A cable runs along the outside of a food robot's swinging arm and must be held off the metal, so that jets can rinse behind it.

- The arm is a stainless tube, 57 mm across. The cable's centre runs 15 mm off its surface, along the tube at the outer holder and at 35° to it at the one near the shoulder.
- The cable is 11 mm thick. Both ends carry moulded plugs 24 mm across, so it can't be threaded through a closed hole.
- A split rubber grommet holds it: 12 mm bore, made for a 16 mm hole in 6.35 mm plate.
- The arm swings at up to 580°/s, and the cable must not jump out.
- No screws or pockets over the food; chlorinated cleaners daily.
- Two on each of three arms: 1,200 a year.

The shape is flat, so it is laser cut from 6.35 mm 316 plate, the thickness that the grommet's groove asks for. It is welded to the arm, which leaves no screw over the food.

A 28 mm disc with the 16 mm hole leaves a 6 mm rim. A 10 mm wide foot reaches 15 mm from the hole's centre to the tube. Set square on the tube's curve, the outer eye's corners stand only 0.4 mm off; the one near the shoulder is turned 35° with the cable, and its corners stand 0.6 mm off. The seam fills both.

The plugs don't pass the hole, so a slot opens it on the side away from the arm. At 11.5 mm it lets the 11 mm cable in sideways. The grommet goes round the cable afterwards and is pushed in along the hole's axis. Its split must face the foot: facing the slot, it would let the cable out the way it came in. Its 16 mm waist is wider than the slot, so cable and grommet then stay in when the arm swings.

The model, in CadQuery:

```python
"""Cable eye."""

import cadquery as cq

EYE_D, EYE_BORE, EYE_T, EYE_STAND, EYE_FOOT = 28, 16, 6.35, 15, 10
EYE_SLOT = 11.5  # the cable goes in from the side, before its grommet

result = (
    cq.Workplane("XY")
    .circle(EYE_D / 2)
    .extrude(EYE_T)
    .moveTo(0, -EYE_STAND / 2)
    .rect(EYE_FOOT, EYE_STAND)
    .extrude(EYE_T)
    .moveTo(0, 0)
    .circle(EYE_BORE / 2)
    .cutThruAll()
    .moveTo(0, EYE_D / 2)
    .rect(EYE_SLOT, EYE_D)
    .cutThruAll()
)
```
